This gear drives the rear axle of a toy car. Measure along the axle from the inner face of the left axle support, towards the car's middle.

The axle is a 2 mm rod that floats 0.35 mm either way. At mid-float the gear must stop 0.35 mm short of the support and use it as its thrust face. A 12-tooth pinion spans 1.3 to 6.3 mm: module 0.5, 20 degrees, shifted by 0.3 modules, teeth thinned by 0.06 mm, tips 7.3 mm and roots 4.8 mm across. Centres are 15.65 mm apart, 15.48 to 15.83 mm with play. The gear also passes through a slot in the plywood deck, 28.6 mm long, centred over the axle and open from 1.6 to 4.6 mm. The deck's underside is 3.5 mm above the axle. The floor is 17.5 mm below the axle and must stay 3 mm clear.

It carries 9.7 mN m at stall and turns at about 1,700 rpm, dry. Pupils push the rod through it by hand, with 100 N at most; our bores scatter by up to 0.07 mm. Annual need: 50,000.

The centres leave room for 50 teeth beside the pinion's 12, with tips 26 mm across and 4.5 mm above the floor. Roots 1.5 modules deep and teeth thinned by 0.1 mm, on top of the pinion's 0.06 mm, keep the pair free when play closes the centres: about 0.03 mm of backlash is left.

I mould it in PP, with teeth, hub and bore in the same mould half so that they run true to each other. The toothed disc is 1.5 mm thick. It sits in the middle of the 3 mm slot and stays 0.4 mm clear at either end of the float. A hub 2 mm long and 5.5 mm across reaches towards the support.

For a hand fit in spite of the scatter, the 2.1 mm bore has four crush ribs, 0.25 mm wide, on a 1.92 mm circle. They grip over 2.9 mm: 4 × 0.25 × 2.9 × 45 MPa × 0.3 = 39 N. At 1 mm radius that holds 39 mN m, four times stall, which leaves room for creep.

The model, in build123d:

```python
"""Axle gear. z = 0 is the toothed face away from the left support, 3.85 mm from it at mid-float; z runs towards the support."""

from math import acos, cos, pi, radians, sin, tan
from build123d import *

AXLE_D = 2
AXLE_CHAMFER = 0.3
BORE_D, PRESS_D, CRUSH_RIBS, CRUSH_RIB_W = 2.1, 1.92, 4, 0.25
HUB_D, LEAD_IN = 5.5, 0.3
MODULE, PRESSURE_ANGLE = 0.5, 20
DEDENDUM = 1.5  # modules; deep roots and thinned teeth run free on centres that wood sets
GEAR_TEETH, GEAR_THINNING, GEAR_W, GEAR_HUB_L = 50, 0.1, 1.5, 2
DRAFT, BLEND_R, ROOT_R = 1, 0.5, 0.15  # of all mouldings: draft, inside corners, roots of teeth


def spur(teeth, thinning, shift=0):
    """Involute teeth of the common module, one of them along +x."""
    alpha, pitch_r = radians(PRESSURE_ANGLE), MODULE * teeth / 2
    base_r, root_r, tip_r = pitch_r * cos(alpha), pitch_r + MODULE * (shift - DEDENDUM), pitch_r + MODULE * (shift + 1)
    thickness = MODULE * (pi / 2 + 2 * shift * tan(alpha)) - thinning

    def flank(r, tooth, side):
        roll = acos(min(base_r / r, 1))
        angle = 2 * pi * tooth / teeth + side * (thickness / (2 * pitch_r) + tan(alpha) - alpha - tan(roll) + roll)
        return (r * cos(angle), r * sin(angle))

    start_r = max(base_r, root_r)
    with BuildSketch() as wheel:
        with BuildLine():
            for k in range(teeth):
                for side in (-1, 1):
                    Spline(*[flank(start_r + (tip_r - start_r) * (n / 4) ** 1.5, k, side) for n in range(5)])
                    if root_r < base_r:
                        Line(flank(root_r, k, side), flank(base_r, k, side))
                RadiusArc(flank(tip_r, k, -1), flank(tip_r, k, 1), -tip_r)
                RadiusArc(flank(root_r, k, 1), flank(root_r, k + 1, -1), -root_r)
        make_face()
        fillet([v for v in wheel.vertices() if Vector(v).length < root_r + ROOT_R / 2], ROOT_R)
    return wheel.sketch


def press_bore(length, grip=None, blind=False):
    """A bore with lead-ins, whose crush ribs grip a 2 mm shaft all along, or over its far part. A blind one ends in a cone that seats the axle's point."""
    clear, crest, end = BORE_D / 2, PRESS_D / 2, length - LEAD_IN
    mouth = [(clear, LEAD_IN), (clear, end - grip - LEAD_IN), (crest, end - grip)] if grip else [(crest, LEAD_IN)]
    floor = AXLE_D / 2 - AXLE_CHAMFER
    far_end = [(crest, length - (crest - floor)), (floor, length)] if blind else [(crest, end), (clear + LEAD_IN, length)]
    with BuildPart() as bore:
        with BuildSketch(Plane.XZ):
            Polygon((0, 0), (clear + LEAD_IN, 0), *mouth, *far_end, (0, length), align=None)
        revolve(axis=Axis.Z)
        with BuildSketch():
            Circle(clear)
            with PolarLocations(clear, CRUSH_RIBS):
                Rectangle(LEAD_IN, CRUSH_RIB_W, mode=Mode.SUBTRACT)
        extrude(amount=end if blind else length)
    return bore.part


def rings_at(part, z, *radii):
    """The round edges about the axis at a height, nearest to those radii."""
    level = [e for e in part.edges().filter_by(GeomType.CIRCLE) if abs(e.arc_center.Z - z) < 1e-3 and e.is_closed]
    return [min(level, key=lambda e: abs(e.radius - r)) for r in radii]


with BuildPart() as gear:
    extrude(spur(GEAR_TEETH, GEAR_THINNING), amount=GEAR_W, dir=(0, 0, 1))
    with BuildSketch(Plane.XY.offset(GEAR_W)):
        Circle(HUB_D / 2)
    extrude(amount=GEAR_HUB_L, taper=DRAFT)
    fillet(rings_at(gear, GEAR_W, HUB_D / 2), BLEND_R)
    add(press_bore(GEAR_W + GEAR_HUB_L), mode=Mode.SUBTRACT)

result = gear.part
```
